The drive of a robot track pushes against a toothed rack, 29 × 29 mm, with its teeth down. This piece holds the rack along the far half of the bed, from mid-bed to 2,050 mm. It is joined to the vertical inboard face of a rail's pad. Measured from that face and from the top of the beam below, the rack's side lies 12 mm inboard and its back 50 mm up. M8 screws come 41 mm up, every 125 mm from 112.5 to 1,987.5 mm; 8 mm dowels come at the same height at 15, 85, 1,015, 1,085 and 2,015 mm. The pinion pushes 6.0 kN along, 2.3 kN upward and up to 2.1 kN sideways, and its end face passes 14 mm from the pad's face. The bed is welded, stress-relieved at 600 °C and straightened within 2 mm before any seat is milled. One per track, 120 a year.

The rack must be located sideways and in height, and the pinion presses it upward. So the seat ends in a shoulder above the rack: a lip 5 mm high that stands 6 mm out, against which the rack's back bears. The 2.3 kN then goes into solid steel, not into the screws.

I saw S235 flat bar to 2,050 mm, 18 mm thick and 55 mm high. Once the welded bed is stress-relieved and straightened, the seat face is milled down to 12 mm, which removes the bed's error and cuts the shoulder in the same setting. The lowest 19 mm is relieved to 10 mm thick, which widens the gap to the pinion's end, below the rack's teeth, from 2 to 4 mm.

Sixteen M8 threads and five press-fit dowel holes go through the 12 mm. The dowel holes are reamed through the racks once their joints are set, so the tooth pitch carries on across each joint.

The model, in CadQuery:

```python
"""Far rack seat."""

import cadquery as cq

DOWEL_TIGHT = 7.97
BED_L = 6000
BED_Y = BED_L / 2
FOOT_T = 20
FOOT_Z = 30
BEAM_H = 150
BEAM_Z = FOOT_Z + FOOT_T
PAD_Z = BEAM_Z + BEAM_H
SEAT_T, SEAT_H, SEAT_LIP = 12, 55, 6  # the bar that carries the rack, and the shoulder that the rack's back bears on
SEAT_FOOT_T, SEAT_FOOT_H = 10, 19  # relieved to pass the pinion
RACK_L = 1000
RACK_COUNT = 5
RACK_Y = 50
RACK_Z = 250
RACK_HOLE_PITCH = 125
RACK_HOLE_DOWN = 9
RACK_PIN_END = 35
SEAT_L = RACK_COUNT * RACK_L
SEAT_Y = RACK_Y + SEAT_L / 2


def spaced(count, pitch, middle=0):
    return [middle + (k - (count - 1) / 2) * pitch for k in range(count)]


SIDES = (-1, 1)
RACK_YS = spaced(RACK_COUNT, RACK_L, SEAT_Y)
RACK_SCREW_YS = spaced(SEAT_L // RACK_HOLE_PITCH, RACK_HOLE_PITCH, SEAT_Y)
RACK_PIN_YS = [y + e * (RACK_L / 2 - RACK_PIN_END) for y in RACK_YS for e in SIDES]
SEAT_LS = {-1: BED_Y - RACK_Y, 1: RACK_Y + SEAT_L - BED_Y}  # on the near and the far half of the bed


def on_half(ys, end):
    """Those places that lie on the near (-1) or far (1) half of the bed, from its middle."""
    return [y - BED_Y for y in ys if (y - BED_Y) * end > 0]


end = 1

seat = (
    cq.Workplane("XZ")
    .polyline(
        [
            (0, 0),
            (-SEAT_FOOT_T, 0),
            (-SEAT_FOOT_T, SEAT_FOOT_H),
            (-SEAT_T, SEAT_FOOT_H),
            (-SEAT_T, RACK_Z - PAD_Z),
            (-SEAT_T - SEAT_LIP, RACK_Z - PAD_Z),
            (-SEAT_T - SEAT_LIP, SEAT_H),
            (0, SEAT_H),
        ]
    )
    .close()
    .extrude(-end * SEAT_LS[end])
)
for ys, d in ((RACK_SCREW_YS, 8), (RACK_PIN_YS, DOWEL_TIGHT)):  # the dowels' holes are reamed through the racks, once their joints are set
    seat = (
        seat.copyWorkplane(cq.Workplane("YZ"))
        .pushPoints([(y, RACK_Z - RACK_HOLE_DOWN - PAD_Z) for y in on_half(ys, end)])
        .hole(d, SEAT_T)
    )

result = seat
```
